A rotary stage needs 150 tables a year, each 100 mm in diameter, which carry samples of up to 27 kg and 78 N of side load at up to 200 rpm in a clean laboratory. With its underside as datum, the table floats 8.5 µm over a fixed bearing land of 70 to 98 mm diameter, and is clamped on a hollow shaft (40 mm bore, shoulder to 61.4 mm, spigot 42.97 mm and 3 mm high) by eight M3 screws that reach 4.7 mm in on a 55 mm circle, from 22.5°. On top, fixtures centre on a 50 mm spigot and screw into eight M7 x 0.5 inserts on a 70.7 mm circle, from 0°, each 7.1 mm long with a 7.9 x 0.6 mm head; up to 13 mm of height is free.

The underside is half of an air film, so stiffness and flatness rule. The table is turned from 6061 bar, drilled and tapped from both faces, then ground, hard anodised, ground again and lapped. Hard coat protects the film face when the air is off.

At 9 mm thick it holds the insert holes, 7.6 mm deep with flat bottoms, and still keeps 1.4 mm of metal over the film. The M3 holes come from below and leave about 2 mm under the top. Beyond 98 mm diameter the underside steps back by 0.5 mm, so that the film ends at a defined edge.

Only a raised 85 mm face carries fixtures, which limits the area to be lapped. A 50 mm recess, 3 mm deep, centres them, and the 40 mm bore continues the shaft's. Below, a 43 mm pilot 3.3 mm deep takes the spigot without touching its end, so the shoulder alone sets the height.

The part in CadQuery (millimetres):

```python
"""Table."""

import math
import cadquery as cq

M3_D, M3_CORE = 3, 2.5
M7_FINE_D, M7_FINE_CORE = 7, 6.5
POINT = math.tan(math.radians(31))  # height of a 118 degree drill point over its radius
EDGE = 0.3  # broken edges and lead-ins
LEAD_IN = 0.5  # at the pilot's mouth, for the shaft's spigot
UPPER_LAND_OUTER = 98
APERTURE_D = 40
TABLE_D, TABLE_H, TABLE_CHAMFER = 100, 9, 1.5
FACE_D, FACE_STEP = 85, 0.5  # raised mounting face
RIM_RELIEF = 0.5  # under the rim
RECESS_D, RECESS_DEPTH, RECESS_CHAMFER = 50, 3, 0.7
INSERTS, INSERT_SQUARE = 8, 50  # every other insert lies on this square
INSERT_R = INSERT_SQUARE / math.sqrt(2)
INSERT_SEAT_D, INSERT_SUNK = 8, 0.1
INSERT_HEAD_H = 0.6
INSERT_TAP_DEPTH, INSERT_DRILL_DEPTH = 6.85, 7.6  # flat-bottomed
PILOT_D = 43
PILOT_L = 3
PILOT_DEPTH = PILOT_L + 0.3
ROTOR_SCREWS = 8
ROTOR_SCREW_R = 27.5
ROTOR_SCREW_ANGLE = 22.5
TABLE_TAP_DEPTH, TABLE_DRILL_DEPTH, TABLE_TAP_MOUTH = 5.5, 6.3, 3.3


def revolved(points):
    """A round piece about the z axis, from (radius, z) points."""
    return cq.Workplane("XZ").polyline(points).close().revolve(360, (0, 0, 0), (0, 1, 0))


bore, pilot, rim, recess, floor = APERTURE_D / 2, PILOT_D / 2, TABLE_D / 2, RECESS_D / 2, TABLE_H - RECESS_DEPTH
rim_top = TABLE_H - FACE_STEP
table = revolved([
    (bore, PILOT_DEPTH), (pilot, PILOT_DEPTH), (pilot, LEAD_IN), (pilot + LEAD_IN, 0),
    (UPPER_LAND_OUTER / 2, 0), (UPPER_LAND_OUTER / 2 + RIM_RELIEF, RIM_RELIEF), (rim - EDGE, RIM_RELIEF), (rim, RIM_RELIEF + EDGE),
    (rim, rim_top - TABLE_CHAMFER), (rim - TABLE_CHAMFER, rim_top), (FACE_D / 2, rim_top), (FACE_D / 2, TABLE_H),
    (recess + RECESS_CHAMFER, TABLE_H), (recess, TABLE_H - RECESS_CHAMFER), (recess, floor), (bore + EDGE, floor), (bore, floor - EDGE)])

# Threaded inserts, from above
table = (
    table.copyWorkplane(cq.Workplane("XY", origin=(0, 0, TABLE_H)))
    .polarArray(INSERT_R, 0, 360, INSERTS)
    .circle(INSERT_SEAT_D / 2)
    .cutBlind(-(INSERT_HEAD_H + INSERT_SUNK))
    .polarArray(INSERT_R, 0, 360, INSERTS)
    .circle(M7_FINE_D / 2)
    .cutBlind(-INSERT_TAP_DEPTH)
    .polarArray(INSERT_R, 0, 360, INSERTS)
    .circle(M7_FINE_CORE / 2)
    .cutBlind(-INSERT_DRILL_DEPTH)
)

# Tapped holes for the rotor screws, from below
screw_hole = revolved([
    (0, 0), (TABLE_TAP_MOUTH / 2, 0), (M3_D / 2, (TABLE_TAP_MOUTH - M3_D) / 2),
    (M3_D / 2, TABLE_TAP_DEPTH), (M3_CORE / 2, TABLE_TAP_DEPTH), (M3_CORE / 2, TABLE_DRILL_DEPTH),
    (0, TABLE_DRILL_DEPTH + POINT * M3_CORE / 2)]).val()
screw_holes = (
    cq.Workplane("XY")
    .polarArray(ROTOR_SCREW_R, ROTOR_SCREW_ANGLE, 360, ROTOR_SCREWS)
    .eachpoint(lambda loc: screw_hole.moved(loc), True)
)

result = table.cut(screw_holes)
```
